- Earths the plug in a 16 A outlet: touches the strips on both of its sides and joins them to the earth wires.
- Datum: the outlet's centre; depths run back from its seat.
- Plug: 32 mm across its earth strips. It must meet earth before its 19 mm pins meet the live contacts, which begin at 25.7 mm.
- Face: windows 6 mm wide, above and below, open from 14.4 mm off the centre outward. A central boss, 6.4 mm thick, presses down at 22 mm, with a 2.9 mm screw through it.
- Base: an upright trough 7 mm wide, floor at 22.8 mm. A window beside it, from 3 to 11.6 mm right and 6.5 to 15.5 mm below the centre, is open to the rear.
- Carrier: a hole of 42.4 mm surrounds everything in the first 2 mm behind the seat. Further back the nearest wall is 22 mm below the centre.
- Wires: two of 1.5 mm2, crimped together.
- Fault current only; 60,000 a year.

One strip can be spring, conductor and wire joint together if the metal is both springy and a fair conductor. Phosphor bronze, 0.8 mm thick, is; nickel plating keeps the touching faces clean.

The strip lies in the trough and turns forward at both ends. Each end folds back inward to form a clip, standing 29.6 mm from the other when free. A 32 mm plug moves each by 1.2 mm, which I estimate gives 7 N. They touch about 5 mm behind the seat; the pins reach live at 25.7 - 19 = 6.7 mm, so earth leads.

The clips are 5 mm wide, 4 mm2 of section. An arm of 3.2 mm2 leads to a barrel, 6 mm long, curled to the rear into the base's window. The weakest place is beside the screw hole, (6.6 - 3.2) x 0.8 = 2.7 mm2. The trough allows little more width, and I accept it for fault current.

A progressive die cuts the strip; bends keep an inner radius of twice the thickness.

The model, in FreeCAD:

```python
"""Earth bridge, seen from the front: x to the right, y up, z forward; z = 0 is the trough's floor, 22.8 mm behind the seat."""

import math

import FreeCAD as App
import Part
from FreeCAD import Vector

CLEAR = 3.2
BRIDGE_T = 0.8
BEND = 2
CRIMP_L, CURL, CURL_LEG = 6, 270, 1.5  # the arm ends in a barrel for two wires of 1.5 mm2, drawn before it is crimped; its leg in thicknesses
EARTH_X = 8
EARTH_Y = -12.5
ARM_Y = (-11, -7)
CLIP_W = 5
BRIDGE_W = 6.6
CLIP = [(19.9, 0.4), (19.8, 25.1), (15, 18.3), (17.8, 9.8)]  # middle line of one earth clip; a plug 32 across spreads it with 7 N


def both_sides(points):
    return [*points, *[(-x, y) for x, y in reversed(points)]]


def bent(line, width, thickness):
    """Strip bent to a middle line, the same on both sides."""
    radius = (BEND + 0.5) * thickness
    points = [Vector(-width / 2, y, z) for y, z in [*[(-y, z) for y, z in reversed(line)], *line]]

    # points of the middle line, each with its direction: the ends, and three on every bend
    trace = [(points[0], (points[1] - points[0]).normalize())]
    for before, corner, after in zip(points, points[1:], points[2:]):
        u, v = (corner - before).normalize(), (after - corner).normalize()
        half = u.getAngle(v) / 2
        reach = radius * math.tan(half)
        inward = (v - u).normalize()
        middle = corner + inward * (radius / math.cos(half) - radius)
        trace += [(corner - u * reach, u), (middle, (u + v).normalize()), (corner + v * reach, v)]
    trace.append((points[-1], (points[-1] - points[-2]).normalize()))

    left = [p + Vector(0, -d.z, d.y) * (thickness / 2) for p, d in trace]
    right = [p - Vector(0, -d.z, d.y) * (thickness / 2) for p, d in reversed(trace)]
    edges = []
    last = right[-1]
    for side in (left, right):
        edges.append(Part.makeLine(last, side[0]))
        last = side[0]
        for start, middle, end in zip(side[1::3], side[2::3], side[3::3]):
            edges.append(Part.makeLine(last, start))
            edges.append(Part.Arc(start, middle, end).toShape())
            last = end
        edges.append(Part.makeLine(last, side[-1]))
        last = side[-1]
    return Part.Face(Part.Wire(edges)).extrude(Vector(width, 0, 0))


def plate(outline, thickness):
    points = [Vector(x, y, 0) for x, y in outline]
    return Part.Face(Part.makePolygon([*points, points[0]])).extrude(Vector(0, 0, thickness))


def crimp_barrel(x, y, thickness, way):
    """The end of a tongue that runs along y, curled under."""
    near, far = x - CRIMP_L / 2, x + CRIMP_L / 2
    corners = [(near, 0), (far, 0), (far, thickness), (near, thickness), (near, 0)]
    edge = Part.Face(Part.makePolygon([Vector(cx, y, cz) for cx, cz in corners]))
    centre, axis = Vector(x, y, -BEND * thickness), Vector(-way, 0, 0)
    curl = edge.revolve(centre, axis, CURL)
    leg = edge.extrude(Vector(0, way * CURL_LEG * thickness, 0))
    leg.rotate(centre, axis, CURL)
    return curl.fuse(leg)


def bridge_outline():
    return both_sides([(CLIP_W / 2, -16), (BRIDGE_W / 2, -15), (BRIDGE_W / 2, 15), (CLIP_W / 2, 16)])


def arm_outline():
    near, far = EARTH_X - CRIMP_L / 2, EARTH_X + CRIMP_L / 2
    return [(BRIDGE_W / 2, ARM_Y[0]), (near, ARM_Y[0]), (near, EARTH_Y), (far, EARTH_Y), (far, ARM_Y[1]), (BRIDGE_W / 2, ARM_Y[1])]


bridge = (
    bent(CLIP, CLIP_W, BRIDGE_T)
    .fuse(plate(bridge_outline(), BRIDGE_T))
    .fuse(plate(arm_outline(), BRIDGE_T))
    .cut(Part.makeCylinder(CLEAR / 2, BRIDGE_T))
    .fuse(crimp_barrel(EARTH_X, EARTH_Y, BRIDGE_T, -1))
    .removeSplitter()
)

result = bridge
Part.show(result)
```
